- Job: carry a push-on paddle wheel on the end of a toy boat's axle and drive it.
- Distances run outward along the axle from its middle.
- Axle: plain 2.0 mm wire, then a knurled end 1.9 ±0.015 over its crests from 51 to 58 mm. The hub goes on once, in the factory, and must also stop the axle's end.
- Wheel: hexagonal socket, 9.6 mm across flats at 53 mm, narrowing by 0.6° a side to 59.5 mm. Three small ribs in it provide the grip. A child pushes the wheel on and pulls it off.
- The fixed bearing's face lies at 46.8 mm and must not be rubbed.
- Torque if the wheel is held: 26.4 mN·m.
- Wet use. 200,000 a year, two to a boat.

Acetal suits a hub that must stretch over a knurl without splitting and stay sound when wet. It is injection moulded.

The hexagon is 9.5 mm across flats and 6.5 long, with the socket's own taper, so it enters with 0.05 mm of play a side and leaves the grip to the wheel's ribs.

The bore is 1.82 ±0.035 where it meets the knurl: 0.08 mm of grip, and 0.03 at the worst limits. A collar runs 5.4 mm inward; its 2.04 bore guides the hub over the axle's end before the knurl bites, and finishes on the plain wire. It ends at 47.6, 0.8 mm clear of the bearing. The outer end is closed by 1.5 mm, which stops the axle.

A solid hexagon would sink as it cooled. Three pockets from the inner side leave a 1 mm rim on three 1.2 mm spokes.

CAD program (FreeCAD, mm):

```python
"""Hub. Its z runs outward along the axle from the hexagon's inner face, which lies 53 mm from the axle's middle."""

from math import asin, cos, degrees, radians, sin, sqrt, tan

import FreeCAD as App
import Part
from FreeCAD import Vector

DRAFT = 0.6  # on walls, ribs and bosses
KNURL_RISE, KNURL_GRIP = 0.12, 0.08  # the second is the bore's grip on the knurl; the first less the second is the collar's play on the plain wire
LEAD_IN = 0.3
RIB_T = 1
STOUT_RIB_T = 1.2
AXLE_D = 2
AXLE_L = 116
AXLE_END_D, AXLE_END_L = 1.9, 7  # over the knurls of the necked ends, which pass freely through the gear and the bearings
HEX_AF, HEX_Y, HEX_L, HUB_COLLAR_D, HUB_COLLAR_Y, HUB_POCKET_R = 9.5, 53, 6.5, 4.4, 47.6, 0.3
WHEEL_WALL = 1.5
AXLE_GEAR_BORE = AXLE_D + KNURL_RISE - KNURL_GRIP


def lean(height, draft=DRAFT):
    """How far a drafted wall moves in over that height."""
    return abs(height) * tan(radians(draft))


def polar(r, angle, z=0):
    """The point at radius r and that angle in degrees."""
    return Vector(r * cos(radians(angle)), r * sin(radians(angle)), z)


def prism(outline, z, draft=DRAFT):
    """An outline, given as a function of its inset and z, stood at z[0], which narrows by its draft toward z[1]."""
    return Part.makeLoft([outline(0, z[0]), outline(lean(z[1] - z[0], draft), z[1])], True, True)


def post(d, z, draft=DRAFT):
    """A round boss or hole of diameter d at z[0], which narrows by its draft toward z[1]."""
    height = abs(z[1] - z[0])
    base, way = Vector(0, 0, z[0]), Vector(0, 0, 1 if z[1] > z[0] else -1)
    if draft:
        return Part.makeCone(d / 2, d / 2 - lean(height, draft), height, base, way)
    return Part.makeCylinder(d / 2, height, base, way)


def mouth(d, z, way, size=LEAD_IN):
    """The lead-in of a hole of diameter d that starts at z and runs up (way 1) or down (-1)."""
    return post(d + 2 * size, (z, z + way * (size + 0.1)), 45)


def hexagon(af, z):
    """The tapered hexagon that drives a wheel, af across its flats at z[0]."""
    def flats(inset, height):
        r = (af / 2 - inset) / cos(radians(30))
        return Part.makePolygon([polar(r, 30 + 60 * i, height) for i in range(7)])

    return prism(flats, z)


def pocket_outline(inset, z):
    """The pocket between two spokes, centred on +x, with its walls moved in by inset."""
    r = HUB_POCKET_R - inset
    inner_r = HUB_COLLAR_D / 2 + 0.1
    # centres of the corner fillets
    side = STOUT_RIB_T / 2 + HUB_POCKET_R
    flat = HEX_AF / 2 - RIB_T - HUB_POCKET_R
    inner_angle = 60 - degrees(asin(side / (inner_r + HUB_POCKET_R)))
    inner = polar(inner_r + HUB_POCKET_R, inner_angle, z)
    outer = polar((flat - side / 2) / cos(radians(30)), 60, z) + polar(side, -30)
    tip = Vector(flat / cos(radians(30)), 0, z)
    # each fillet's centre, start angle and end angle, counterclockwise
    corners = [
        (Vector(inner.x, -inner.y, z), 180 - inner_angle, 210),
        (Vector(outer.x, -outer.y, z), 210, 330),
        (tip, 330, 390),
        (outer, 390, 510),
        (inner, 510, 540 + inner_angle),
    ]
    edges = []
    first = last = None
    for centre, a, b in corners:
        start, middle, end = [centre + polar(r, angle) for angle in (a, (a + b) / 2, b)]
        if last is None:
            first = start
        else:
            edges.append(Part.LineSegment(last, start).toShape())
        edges.append(Part.Arc(start, middle, end).toShape())
        last = end
    edges.append(Part.Arc(last, Vector(inner_r + inset, 0, z), first).toShape())
    return Part.Wire(edges)


collar = HUB_COLLAR_Y - HEX_Y
hub = hexagon(HEX_AF, (0, HEX_L))
hub = hub.makeChamfer(LEAD_IN, [e for e in hub.Edges if e.CenterOfMass.z > HEX_L - 0.01])
hub = hub.fuse(post(HUB_COLLAR_D, (0, collar))).removeSplitter()

# three spokes carry the rim
pocket = prism(pocket_outline, (0, HEX_L - WHEEL_WALL))
for angle in (30, 150, 270):
    hub = hub.cut(pocket.rotated(Vector(0, 0, 0), Vector(0, 0, 1), angle))

end = AXLE_L / 2 - HEX_Y  # the axle's end stops on the bore's floor
hub = hub.cut(post(AXLE_END_D - KNURL_GRIP, (collar, end), 0))
hub = hub.cut(post(AXLE_GEAR_BORE, (collar, end - AXLE_END_L), 0))  # the collar leads on the plain wire
hub = hub.cut(post(AXLE_GEAR_BORE, (end - AXLE_END_L, end - AXLE_END_L + LEAD_IN), 30))
hub = hub.cut(mouth(AXLE_GEAR_BORE, collar, 1))

result = hub.removeSplitter()
Part.show(result)
```
